Behind a robot vacuum's brush roller, crumbs that were thrown back must not slip under the robot. They should go up a ramp into the air stream. Design the piece that closes the gap to the floor. 50,000 a year.

Origin: the lower front edge of the plastic bar behind the roller, y forward, z up. The floor is at z -5.5. The bar's underside is flat and 2.9 wide. Its rear face then rises and leans backward, 30 degrees from vertical, for 5.5 mm. The bar runs along an opening 139 mm wide. The roller's tips sweep a radius of 19 about the point y 16, z 13.5.

The robot drives mostly forward at 0.27 m/s, over tiles, carpet edges and door sills up to 11 mm high. The piece must survive these and leave no marks. Floors may be damp.

It has the same section all along, and it must bend at every carpet edge. So it is an extruded EPDM strip, cut to 139 mm, the width of the opening. EPDM stands damp and keeps its spring.

The flange is 1.2 mm thick. It lies under the bar and continues 4 mm up its leaning rear face, so the glue has about 7.5 mm of width round a corner, and a sill cannot peel it off easily.

The lip hangs 3.8 mm below the flange and ends 0.5 mm above the floor. It therefore does not drag on hard floors, yet stops crumbs. It leans forward, so dirt that it meets is lifted toward the ramp. It thins from 1.6 mm at the root to 1.0 at the tip, so its tip gives way easily. The tip stays almost 5 mm away from the roller's sweep.

The part in OpenSCAD (millimetres):

```openscad
// Scraper. The origin is on the bar's lower front edge, at the middle of the strip's length. Here x is forward (the brief's y), y is up (the brief's z), and z runs along the strip.

$fn = 96;

BELLY = 11;
ROLLER_Y = -46;
GUARD = [-76.3, 91, -68.1, -11];
GUARD_FOOT = 5.5;
GUARD_WINDOW = [69.5, 16];
GUARD_SLOPE = 30;


// Its flange lies round the bar's lower rear edge, and its lip carries the ramp down to 0.5 above the floor.
module scraper_section() {
    slope = tan(GUARD_SLOPE);
    rise = 4;
    land = GUARD[2] + (BELLY - GUARD_FOOT) * slope - ROLLER_Y + GUARD_WINDOW[1];
    polygon([
        [0, 0],
        [land, 0],
        [land - rise * slope, rise],
        [land - rise * slope - 1, rise - 0.6],
        [land - 0.7, -1.2],
        [-1.6, -1.2],
        [0.1, -5],
        [1.1, -5],
        [0, -1.2]
    ]);
}


linear_extrude(height = 2 * GUARD_WINDOW[0], center = true)
    scraper_section();
```
